Design the last gear of a camera's tilt drive. It must also slip at 0.65 N m, so that a blow on the camera spares the motor's gearbox.

Zero is the face of a 10 mm head on the camera's trunnion; outward is plus. A 7 mm journal stands on that face. A steel plate, 12.5 across and 0.8 thick, is keyed to the trunnion. It is pressed inward by a 12 mm disc spring and an M4 button screw, with about 500 N. The mating idler has 62 teeth, module 0.5, profile shift -0.3, is 3.3 wide from zero, and lies 28.75 away. The cover's pocket leaves a radius of 14.4 and a height of 3.7, with a 9 mm relief over the screw's head. The train is greased and dry. Yearly need: 150.

With module 0.5 the centre distance asks for 115 teeth in all, so this gear has 53, shifted +0.3 to match the idler. Its tips are at a radius of 13.9, inside the pocket.

I let the gear itself be the clutch disc. A 13.5 recess, 2.3 deep, leaves a web of 1 mm between the trunnion's head and the keyed plate, and it sinks the plate and spring into the gear's own width, since the pocket has no height for a separate clutch. Two greased faces at mean radii of about 4.3 and 4.9, with 500 N and a friction of 0.14, give 0.64 N m. Friction varies, so the screw is set against a torque gauge.

Brass slides well on steel and hobs cleanly. At slip the tooth force is 0.65 / 0.01325 = 49 N, about 70 MPa at the root. The 7 mm bore centres the gear on the journal.

The model, in CadQuery:

```python
"""Tilt gear. Its greased web is squeezed between the trunnion's head and the clutch plate. The screw is set against a torque gauge until it slips at 0.65 N m, which is 0.16 N m at the gearbox."""

import math
import cadquery as cq

TILT_M = 0.5
TILT_TEETH = (53, 62, 13)
TILT_SHIFTS = (0.3, -0.3, 0.3)
TILT_W = 3.3
TILT_JOURNAL = 7
TILT_WEB = 1
CLUTCH_PLATE = (12.5, 0.8)


def flank_angle(radius, m, teeth, backlash, shift=0):
    """Half the angle that a 20 degree involute tooth takes at a radius."""
    pitch, pressure = m * teeth / 2, math.radians(20)
    roll = math.acos(min(pitch * math.cos(pressure) / radius, 1))
    return (math.pi / 2 + 2 * shift * math.tan(pressure)) / teeth - backlash / 2 / pitch + math.tan(pressure) - pressure - math.tan(roll) + roll


def toothed(m, teeth, shift=0):
    """The outline of an involute gear with a tooth on +x."""
    middle = m * (teeth / 2 + shift)
    root, tip, step = middle - 1.25 * m, middle + m, 2 * math.pi / teeth
    radii = [root + 0.3 * m, middle - 0.4 * m, middle + 0.3 * m, tip]
    flank = [(r, flank_angle(r, m, teeth, backlash(m), shift)) for r in radii]
    side = [(root, min(flank[0][1] + 0.2 * m / root, 0.46 * step)), *flank]
    polar = lambda r, a: (r * math.cos(a), r * math.sin(a))
    outline = cq.Workplane("XY").moveTo(*polar(root, -side[0][1]))
    for k in range(teeth):
        rise, fall = [polar(r, k * step - a) for r, a in side], [polar(r, k * step + a) for r, a in side[::-1]]
        outline = (
            outline.spline(rise[1:], includeCurrent=True)
            .lineTo(*fall[0])
            .spline(fall[1:], includeCurrent=True)
        )
        if k < teeth - 1:
            outline = outline.lineTo(*polar(root, (k + 1) * step - side[0][1]))
    return outline.close()


def backlash(m):
    return 0.04 + 0.04 * m


TILT_RECESS = CLUTCH_PLATE[0] + 1

gear = (
    toothed(TILT_M, TILT_TEETH[0], TILT_SHIFTS[0])
    .extrude(TILT_W)
    .faces(">Z")
    .workplane(origin=(0, 0, TILT_W))
    .cboreHole(TILT_JOURNAL, TILT_RECESS, TILT_W - TILT_WEB)
)

result = gear
```
